On top of a weaving stage stands an insulated post, and the welding torch hangs beside it on a flat plate. A clamp is needed that grips the post and carries the plate.

Measured in mm from the post's axis and from the flange on which the clamp rests; y points toward the pipe:
- Post: a cup of laminated phenolic, 18.95 across, rising 15 above its flange
- Plate: 5 thick, upright, lying against the clamp 21 from the axis. Its 5.5 slot runs along y, 8.5 above the flange, and two M5 screws hold it at y = -9 and 12.
- The torch weighs 3 kg with its cable. Its nozzle is up to 130 from the axis, which makes 4 N m.
- Set with a hex key, at any angle on the post
- The phenolic mustn't be scored by a screw's tip

300 a year.

A set screw would score the phenolic, so the clamp closes round it: a 19 mm bore with a 1.5 mm slit, milled in 6061. It is 17 thick, so it covers the cup's full 15 mm and puts the plate's screws at mid-height.

An M6 screw crosses the slit 22 mm from the axis, outside the bore. At 5 N m it pulls 4.2 kN: 0.15 × 4.2 kN × 19 mm = 12 N m, three times the torch's 4 N m.

The side toward the plate is a flat face at 21 mm. That leaves 11.5 mm beside the bore, enough for M5 threads 10 deep. One thread passes the bore's flank and the other lies just beyond it, so neither breaks through.

On the other side the wall is 6.5 mm, with rounded corners. The ear there is cut back to 9 mm from the slit's middle, to give the pinch screw's head a flat seat. The head is 10 mm across and reaches y = 17, so the radius in the ear's inner corner is only 2 mm, and the flat starts at 16.8. A 3.5 mm radius would end only at 17.45 and lift the head's edge by 0.03 mm.

CAD program (CadQuery, mm):

```python
"""Swing clamp."""

import cadquery as cq

PITCH = {2: 0.4, 2.5: 0.45, 3: 0.5, 4: 0.7, 5: 0.8, 6: 1, 8: 1.25, 12: 1.75}
CORE = {2: 1.6, 2.5: 2.05, 3: 2.5, 4: 3.3, 5: 4.2, 6: 5, 8: 6.8, 12: 10.2}
CLEAR = {2: 2.4, 2.5: 2.9, 3: 3.4, 4: 4.5, 5: 5.5, 6: 6.6}
LEAD_IN = 0.5
SLIT = 1.5
ISOLATOR_D = 19
CLAMP_T = 17
CLAMP_LEFT = -21
CLAMP_R = 16
CLAMP_BACK = 29
CLAMP_EAR = 9
CLAMP_PINCH = 22
LINK_SCREW_Y = (-9, 12)


def upright(x, y):
    """Picks the vertical edge of the clamp at x, y."""
    return cq.selectors.NearestToPointSelector((x, y, CLAMP_T / 2))


def tapped(body, points, m, depth):
    """Threads at the major diameter; the core hole runs on for three pitches."""
    return body.pushPoints(points).cboreHole(CORE[m], m, depth, depth + 3 * PITCH[m])


clamp = (
    cq.Workplane("XY")
    .polyline([(CLAMP_LEFT, -CLAMP_R), (CLAMP_R, -CLAMP_R), (CLAMP_R, CLAMP_EAR), (CLAMP_EAR, CLAMP_R), (CLAMP_EAR, CLAMP_BACK), (CLAMP_LEFT, CLAMP_BACK)])
    .close()
    .extrude(CLAMP_T)
    .edges(upright(CLAMP_R, -CLAMP_R)).fillet(CLAMP_R - 1)
    .edges(upright(CLAMP_R, CLAMP_EAR)).fillet(12)
    .edges(upright(CLAMP_EAR, CLAMP_R)).fillet(2)  # ends short of the pinch screw's head
)
clamp = (
    clamp.faces("<Z").workplane(origin=(0, 0, 0))
    .cskHole(ISOLATOR_D, ISOLATOR_D + 2 * LEAD_IN, 90)
    .cut(cq.Workplane("XY").box(SLIT, CLAMP_BACK, CLAMP_T, centered=(True, False, False)))
)
clamp = (
    clamp.copyWorkplane(cq.Workplane("YZ", origin=(CLAMP_EAR, CLAMP_PINCH, CLAMP_T / 2)))
    .hole(CLEAR[6], CLAMP_EAR)
    .copyWorkplane(cq.Workplane("YZ", origin=(0, CLAMP_PINCH, CLAMP_T / 2)))
    .hole(6, -CLAMP_LEFT)  # M6
    .copyWorkplane(cq.Workplane("ZY", origin=(CLAMP_LEFT, 0, CLAMP_T / 2)))
)
clamp = tapped(clamp, [(0, y) for y in LINK_SCREW_Y], 5, 10)

result = clamp
```
